An air hose runs along the outside of a robot's upper arm. Design the piece that holds its clip on the arm; two per robot, so 300 a year.

Measure from the arm tube's axis. The tube is aluminium, 147 mm in diameter, and must not be drilled. The clip's foot is 38 × 20 mm and sits 117.5 mm from the axis, its long side across the tube. One M4 × 10 screw holds it, 11 mm off its middle, and needs a metal thread.

The part is slid on from the tube's end before the next joint is mounted. Afterwards it must still turn and shift for adjustment, then stay put while the hose tugs at it, say 50 N in any direction. People work beside the arm, so no sharp edges.

Without holes in the tube, friction has to hold the clip, so this is a clamp ring. It goes on over the tube's end and needs only one slit, 2 mm wide, with an M5 screw across it.

The ring is 26 mm wide and 16 mm thick, its outer edges rounded to 11 mm for the people nearby. A 38 × 20 mm block grows from it to 117.5 mm and ends in the clip's seat. The clamp screw crosses this block 20 mm outside the tube's surface, its head sunk in a counterbore. The block stands 28 mm further out than the ring, where people meet it first, and square edges there would be sharp. So all its outer edges are rounded to 2 mm. The screw holes stay 3.5 mm or more clear of the rounding, and the clip's foot still rests on a flat of 34 × 16 mm.

I print it in ASA, lying flat, so the layers run round the ring and the screw's pull does not part them. Plastic threads would wear with adjustment, so brass inserts take both screws: M5 opposite the clamp screw's head, M4 under the clip.

The part in CadQuery (millimetres):

```python
"""Upper arm strap."""

import cadquery as cq

CLEAR = {3: 3.4, 4: 4.5, 5: 5.5, 6: 6.6, 8: 9, 10: 11, 12: 13.5}
COUNTERBORE = {3: 6, 4: 8, 5: 9, 6: 11, 8: 14}
UPPER_D = 147
FORE_D = 106
STRAP_W, STRAP_T, STRAP_BLOCK, STRAP_SLIT, STRAP_REACH = 26, 16, 38, 2, {UPPER_D: 44, FORE_D: 34}
CLIP_SCREW = -11


def block(x0, x1, y0, y1, z0, z1):
    return cq.Workplane("XY", origin=(x0, y0, z0)).box(x1 - x0, y1 - y0, z1 - z0, centered=False)


tube_d = UPPER_D

r, end, slit = tube_d / 2, tube_d / 2 + STRAP_REACH[tube_d], STRAP_BLOCK / 2 - 12
screw_x = r + STRAP_T + 4

strap = (
    cq.Workplane("XY", origin=(0, 0, -STRAP_W / 2))
    .circle(r + STRAP_T)
    .circle(r)
    .extrude(STRAP_W)
    .edges("%CIRCLE")
    .edges(cq.selectors.RadiusNthSelector(-1))
    .fillet(STRAP_W / 2 - 2)
)

# the clip's block, rounded for the people nearby; its inner edges vanish in the ring
mount = block(r + 3, end, -STRAP_BLOCK / 2, STRAP_BLOCK / 2, 3 - STRAP_W / 2, STRAP_W / 2 - 3).edges().fillet(2)
strap = strap.union(mount).cut(block(r - 3, end, slit - STRAP_SLIT, slit, -STRAP_W, STRAP_W))

# clamp screw, counterbored from the +Y side
strap = (
    strap.copyWorkplane(cq.Workplane("ZX", origin=(0, STRAP_BLOCK / 2, 0)))
    .pushPoints([(0, screw_x)])
    .cboreHole(CLEAR[5], COUNTERBORE[5], 6, STRAP_BLOCK)
)

# M5 insert for the clamp screw, from the -Y side
strap = (
    strap.copyWorkplane(cq.Workplane("XZ", origin=(0, -STRAP_BLOCK / 2, 0)))
    .pushPoints([(screw_x, 0)])
    .hole(5 + 1, 8 + 1)
)

# M4 insert for the clip, in the end face
strap = (
    strap.copyWorkplane(cq.Workplane("YZ", origin=(end, 0, 0)))
    .pushPoints([(CLIP_SCREW, 0)])
    .hole(4 + 1, 6 + 1)
)

result = strap
```
